- One of two side posts that carry a robot's cargo boxes and hide its cables.
- Datum: mid-plane, axle (fore and aft), floor.
- Inner face at 211 mm; room outward to 228.
- M5 screws from outside, fore and aft/height: sill plate ±26/333 and 359; top member ±26/892 and 914; rail 0 and ±72/629; box straps ±73/397 and 727.
- The top member's rests land on the post's end at 925.
- Outer cover: seats at 223, M4 screws at ±44/900.
- Box stops: M4 screws into the front edge, 100 ahead, at 337 and 667, 216 from the mid-plane.
- A 7.5 mm cable bundle climbs at 62 behind. On the left post, seen from the front, plugs pass inward 78 behind, at 452 and 782.
- Load: 50 N sideways at 1,000 high, shared by both posts.
- 3,000 a year.

The room is shallow and wide, and every level needs the same section, so this is an extrusion in 6063-T6: a channel 200 mm wide and 12 deep, open outward. It is sawn to 602 mm, drilled in a jig and powder coated.

The web is 3 mm. Lipped edges and two lipped ribs raise its stiffness against sideways bending from 450 to about 12,900 mm⁴, some 29 times that of the bare web. With 25 N on each post, and no help from boxes or top member, the top moves about 2 mm.

The lips also do the joining. The ribs' lips are 4 mm thick and take the cover's M4 threads; the 4 mm edge walls take those of the box stops. Between rib and edge lies a channel for the cables.

The section and hole pattern let one piece serve both sides when turned round. The right-hand post just leaves its two 20 mm plug holes unused.

The model, in CadQuery:

```python
"""Upright core, placed as the right-hand post seen from the front: x runs outward from the mid-plane, y rearward from the axle, z up from the floor."""

import cadquery as cq

CLEAR = {3: 3.4, 4: 4.5, 5: 5.5, 6: 6.6}  # ISO 273 medium
CORE_X, CORE_DEEP, CORE_HALF, CORE_WEB, CORE_LIP, CORE_Z = 211, 12, 100, 3, 4, (323, 925)
CORE_FACE = CORE_X + CORE_DEEP
PLUG_WAY_D = 20
FOOT_SCREWS = [(y, z) for y in (-26, 26) for z in (333, 359)]
HEAD_SCREWS = [(y, z) for y in (-26, 26) for z in (892, 914)]
EAR_Y = 44
EAR_Z = 900
RAIL_Z = 629
RAIL_SCREWS = (-72, 0, 72)
STOP_X = 216.2
STOP_Z = 20
BOX_Z = (317, 647)
STRAP_Y = 73
STRAP_BOLT_Z = 80
SOCKET_AT = (-202.9, 78, 135)


def core_section():
    """A lipped channel with two lipped ribs, open toward the cover."""
    web, lip = CORE_X + CORE_WEB, CORE_FACE - CORE_LIP
    half = [(CORE_X, CORE_HALF), (CORE_FACE, CORE_HALF), (CORE_FACE, 88), (lip, 88), (lip, CORE_HALF - CORE_LIP), (web, CORE_HALF - CORE_LIP),
            (web, EAR_Y + 10), (CORE_FACE, EAR_Y + 10), (CORE_FACE, EAR_Y - 6), (lip, EAR_Y - 6), (lip, EAR_Y + 7), (web, EAR_Y + 7)]
    return [*half, *((x, -y) for x, y in reversed(half))]


RAIL_BOLTS = [(y, RAIL_Z) for y in RAIL_SCREWS]
STRAP_BOLTS = [(y, z + STRAP_BOLT_Z) for z in BOX_Z for y in (-STRAP_Y, STRAP_Y)]
EAR_BOLTS = [(-EAR_Y, EAR_Z), (EAR_Y, EAR_Z)]
PLUG_WAYS = [(-SOCKET_AT[1], z + SOCKET_AT[2]) for z in BOX_Z]

core = (
    cq.Workplane("XY", origin=(0, 0, CORE_Z[0]))
    .polyline(core_section())
    .close()
    .extrude(CORE_Z[1] - CORE_Z[0])
    .edges("|Z")
    .fillet(0.8)
)

back = cq.Workplane("YZ", origin=(CORE_X, 0, 0))
core = (
    core
    .cut(back.pushPoints(FOOT_SCREWS + HEAD_SCREWS + RAIL_BOLTS + STRAP_BOLTS).circle(CLEAR[5] / 2).extrude(CORE_WEB))
    .cut(back.pushPoints(PLUG_WAYS).circle(PLUG_WAY_D / 2).extrude(CORE_WEB))
    .cut(back.pushPoints(EAR_BOLTS).circle(4 / 2).extrude(CORE_DEEP))
)

for side in (-1, 1):
    stops = (
        cq.Workplane("XZ", origin=(0, side * CORE_HALF, 0))
        .pushPoints([(STOP_X, z + STOP_Z) for z in BOX_Z])
        .circle(2)
        .extrude(side * 14)
    )
    core = core.cut(stops)

result = core
```
